The top of a laboratory instrument's console is 1.5 mm steel sheet in two pieces: a fixed cover in front, and behind it a removable lid in an opening 101 mm wide. Their edges meet at a straight seam with a 0.2 mm gap. This part belongs to the cover and keeps the lid's front edge flush with it, also when a hand presses there with 50 N. The cover is flat for 24 mm ahead of the seam, the lid for far more behind it, and the space below is free for 20 mm. Solvent may drip on the seam. 150 are needed a year.

The lid needs a shelf exactly one sheet below the top surface, so a flat strip against the underside of the cover does the job without a joggle or a bend. I cut it by laser from the cover's own 1.5 mm DC01, which spot-welds to it well, and it is coated together with the cover.

The strip is 26 mm deep and is set centrally under the seam: 13 mm for the welds, 13 mm under the lid. It is 95 mm wide, 3 mm short of the opening at each end, so it also lies under most of the seam. With 50 N at the rear edge and the welds at worst 26 mm away, the bending stress is 50 × 26 / (95 × 1.5² / 6), or 36 MPa. The corners have a 2 mm radius.

CAD program (FreeCAD, mm):

```python
"""Lid ledge."""

import FreeCAD as App
import Part
from FreeCAD import Vector

T = 1.5
LID_L = -360
LID_R = -259


def rounded(w, h, r, t):
    box = Part.makeBox(w, h, t, Vector(-w / 2, -h / 2, 0))
    corners = [e for e in box.Edges if e.BoundBox.ZLength > t / 2]
    return box.makeFillet(r, corners)


ledge = rounded(LID_R - LID_L - 6, 26, 2, T)  # spot-welded under the cover's top

result = ledge
Part.show(result)
```
